Inside the aluminium lid of a small charcoal grill, this part keeps gas at 300 °C from playing directly on the lid. Measured from the lid's rim plane, the lid's inner face is an arc of 72.5 mm radius, centred 7.5 mm out from the axis and 15.7 mm up; the bore at the rim has a radius of 75.5 mm. The flue starts 77.2 mm up with a 16.1 mm radius. Round it, three bosses end at that height, 21.5 mm from the axis and 120° apart, and take 2.9 mm tapping screws. Opposite one boss a 5 mm thermometer stem slants in at 29° from upright; its tip is 24.7 mm from the axis and 46.7 mm up, and its nut stands 7.1 mm off the lid's inner face. The stem is already in place when this part goes in from below. We need 10,000 a year.

A thin bright sheet with air behind it stops most of the radiation and adds little mass. I use 0.38 mm stainless 304, drawn, trimmed and pierced.

Over the crown it follows the lid 8.5 mm inside, which clears the thermometer's 7.1 mm nut. Its flat top bears on the three bosses and has 3.4 mm holes for the screws and an opening that matches the flue.

The skirt leans 9° outward towards the bottom, so it comes off the punch. It ends 1.7 mm above the rim plane with about 1 mm of radial clearance. Nothing holds it there, so it can grow when hot.

The stem slants while the liner rises straight, so a round hole would catch on it. A slot 7 mm wide, reaching from 22 to 42 mm from the axis, lets the stem through all the way up.

The part in CadQuery (millimetres):

```python
"""Dome liner. Goes straight up into the dome; a slot passes the thermometer's slanted stem.

Heights are from the ground under the grill: the lid's rim plane lies at z = 159.8.
"""

import cadquery as cq
from math import acos, cos, degrees, radians, sin, tan

WALL = 3
NECK_WALL = 4
CROWN_X, CROWN_Z, CROWN_R = 7.5, 175.5, 75.5  # centre and radius of the dome's arc
NECK_R = 18.8
LINER_T, LINER_GAP, LINER_TOP, LINER_BEND, SKIRT_ANGLE, SKIRT_Z = 0.38, 8.5, 237, 6, 81, 161.5
BOSS_R = 21.5
BOSS_ANGLES = (90, 210, 330)
STEM_SLOT_W, STEM_SLOT_FROM, STEM_SLOT_TO = 7, 25.5, 38.5
VENT_Z = 251.5
COLLAR_H = 13
VENT_WALL = 2.6
INNER_DRAFT = 3
NECK_H = COLLAR_H - VENT_WALL
M3_HOLE = 3.4


def polar(r, angle):
    return r * cos(radians(angle)), r * sin(radians(angle))


def slope(angle):
    return tan(radians(angle))


def crown(angle, depth=0):
    """The point of the dome's section that lies so many degrees from the top."""
    x, z = polar(CROWN_R - depth, 90 - angle)
    return CROWN_X + x, CROWN_Z + z


FLUE_R = NECK_R - NECK_WALL + (VENT_Z + NECK_H - LINER_TOP) * slope(INNER_DRAFT)


def liner_form(inset, bottom):
    """The solid under the liner's outer face, moved inward by inset: a flat top, an arc that follows the dome, and a tangent skirt."""
    depth, top, bend = WALL + LINER_GAP + inset, LINER_TOP - inset, LINER_BEND - inset
    # the bend touches the flat top above its centre, and the dome's arc at bend_angle
    bend_angle = degrees(acos((top - bend - CROWN_Z) / (CROWN_R - depth - bend)))
    bend_x, _ = crown(bend_angle, depth + bend)
    knee_x, knee_z = knee = crown(SKIRT_ANGLE, depth)
    return (
        cq.Workplane("XZ")
        .moveTo(0, bottom)
        .lineTo(0, top)
        .lineTo(bend_x, top)
        .tangentArcPoint(crown(bend_angle, depth), relative=False)
        .threePointArc(crown(45, depth), knee)
        .lineTo(knee_x + (knee_z - bottom) / slope(SKIRT_ANGLE), bottom)
        .close()
        .revolve(360, (0, 0), (0, 1))
    )


openings = (
    cq.Workplane("XY", origin=(0, 0, SKIRT_Z))
    .circle(FLUE_R)
    .pushPoints([polar(BOSS_R, angle) for angle in BOSS_ANGLES])
    .circle(M3_HOLE / 2)
    .pushPoints([(0, -(STEM_SLOT_FROM + STEM_SLOT_TO) / 2)])
    .slot2D(STEM_SLOT_TO - STEM_SLOT_FROM + STEM_SLOT_W, STEM_SLOT_W, 90)
    .extrude(LINER_TOP - SKIRT_Z)
)

liner = liner_form(0, SKIRT_Z).cut(liner_form(LINER_T, SKIRT_Z - 1)).cut(openings)

result = liner
```
